- Root end of a drone's elevator, and the coupling through which its servo turns it. The tailplane plugs on sideways, so the coupling must find itself.
- Datum: hinge axis, x aft; y outboard from the tailplane's root face.
- Servo arm, on the hinge axis: 7 mm hub; arm 5 mm wide and 2 mm thick, reaching 16 mm aft with its end corners rounded by 2 mm, lying at y 0 to 2. The tailplane's latch lets the root face stand up to 0.3 mm further out, and the arm then reaches only y 1.7.
- Elevator foam: starts at y 4.6 as a tenon, 1.4 to 1.5 mm inside the section and ending 35 mm aft. The full section shows from y 8.6.
- Section at the root: 14.5 mm thick at the hinge, trailing edge 53 mm aft.
- Fixed tailplane ends 1.7 mm ahead of the axis.
- Torque up to 0.3 N m, travel 25° each way, rain.
- 800 a year, one design for both sides.

Foam can't take a servo arm's edge, so a nylon cap does. It is injection moulded: 2 mm web, with a 1.4 mm rim that reaches round the elevator's foam and spreads the torque into it.

The arm sinks into a slot in the web. The slot's mouth is flared by 1 mm on each side over 1.3 mm of depth, so a slightly turned arm still slides in. The last 0.7 mm is 5.04 mm wide. With 0.04 mm of play over the 14 mm to the arm's rounded corners, the elevator is loose by about 0.16°. But slot and arm can each be off by about 0.05 mm, so a pair may bind by 0.06 mm or have 0.14 mm of play, which is 0.6°. The mould's tongue for the slot must therefore start 0.1 mm too thick, and be ground down to suit the bought arms after the first shots, measured on caps that have taken up moisture.

At 0.3 N m the arm presses with about 24 N, some 12.5 mm from the axis. With the tailplane 0.3 mm out, only 0.4 mm of the arm's thickness lies in the narrow part of the slot. On roughly 0.4 x 3 mm that is 20 MPa, which PA6 bears: even damp, it yields at about 40 MPa.

The nose is bevelled 32° both ways, 7° more than the travel. A 7.3 mm round cut clears the hub. The shape is symmetrical, so it can be turned over for the other side.

The model, in CadQuery:

```python
"""Elevator cap. The coupling: a flared mouth leads the servo's arm into a snug slot.

Here x points forward, with the hinge axis at x = -169, z = 0; y runs outboard, and the tailplane's root face is at y = 54.4."""

import math
import cadquery as cq

DRAFT = 1.0
WALL, CUFF = 2.0, 1.4  # nylon mouldings, and their rims round the foam
TRAILING_EDGE = 3.0
TAIL_CHORD = 222
TAIL_THICKNESS = 0.11
HINGE_GAP = 1.7
HINGE_BEVEL = 32
TAILPLANE_FACE_Y = 54.4
TAILPLANE_Y = 63
ELEVATOR_HINGE_X = -169
DRIVE_ARM, DRIVE_ARM_W, DRIVE_PLAY, DRIVE_FLARE = 16, 5, 0.04, (1, 1.3)


def twin(*corners):
    """The outline whose one side has these corners, and whose other side mirrors them."""
    return [*corners, *((u, -v) for u, v in reversed(corners))]


def tail_section(y, swell=0.0, upto=1.0):
    """A four-digit section at y, swollen all round by swell and cut off at the share upto of its chord."""

    def point(t):
        s = t * t
        half = (
            5 * TAIL_THICKNESS * TAIL_CHORD
            * (0.2969 * abs(t) - 0.126 * s - 0.3516 * s**2 + 0.2843 * s**3 - 0.1036 * s**4)
            + TRAILING_EDGE * s / 2
        )
        return cq.Vector(-TAIL_CHORD * s, math.copysign(half, t), 0)

    spots = [math.sqrt(upto) * k / 12 for k in range(-12, 13)]
    points = [
        point(t) + (point(t + 1e-4) - point(t - 1e-4)).normalized().cross(cq.Vector(0, 0, swell))
        for t in spots
    ]
    return (
        cq.Workplane("XZ", origin=(0, y, 0))
        .spline(points, parameters=list(range(25)))
        .close()
        .val()
    )


def ruled(*sections):
    return cq.Workplane(obj=cq.Solid.makeLoft(list(sections), True))


def surface_wedge(span):
    """All that a control surface may fill: its nose is bevelled both ways."""
    back = -HINGE_GAP - 30 * math.tan(math.radians(HINGE_BEVEL))
    return (
        cq.Workplane("XZ", origin=(0, span[1], 0))
        .polyline(twin((-HINGE_GAP, 2), (back, 32), (-120, 32)))
        .close()
        .extrude(span[1] - span[0])
    )


def tailplane_cap():
    """The root cap of tailplane and elevator, before it is parted at the hinge."""
    outside = ruled(tail_section(TAILPLANE_FACE_Y, 0.15), tail_section(TAILPLANE_Y))
    inside = ruled(
        tail_section(TAILPLANE_FACE_Y + WALL, -CUFF - 0.1, 0.974),
        tail_section(TAILPLANE_Y, -CUFF, 0.975),
    )
    return outside.cut(inside)


def drive_slot_mouth():
    side, (flare, depth), face = (DRIVE_ARM_W + DRIVE_PLAY) / 2, DRIVE_FLARE, TAILPLANE_FACE_Y
    return (
        cq.Workplane("YZ", origin=(ELEVATOR_HINGE_X, 0, 0))
        .polyline(twin((face, side + flare), (face + depth, side)))
        .close()
        .extrude(-DRIVE_ARM - 0.3)
    )


wedge = (
    surface_wedge((-5, 15))
    .rotate((0, 0, 0), (0, 0, 1), DRAFT)
    .translate((ELEVATOR_HINGE_X, TAILPLANE_FACE_Y, 0))
)
slot = cq.Workplane(origin=(ELEVATOR_HINGE_X - DRIVE_ARM - 0.3, TAILPLANE_FACE_Y, 0)).box(
    DRIVE_ARM + 0.3, WALL, DRIVE_ARM_W + DRIVE_PLAY, centered=(False, False, True)
)
hub = (
    cq.Workplane("XZ", origin=(ELEVATOR_HINGE_X, TAILPLANE_FACE_Y, 0))
    .circle(7.3 / 2)
    .extrude(-WALL)
)

result = tailplane_cap().intersect(wedge).cut(slot).cut(drive_slot_mouth()).cut(hub)
```
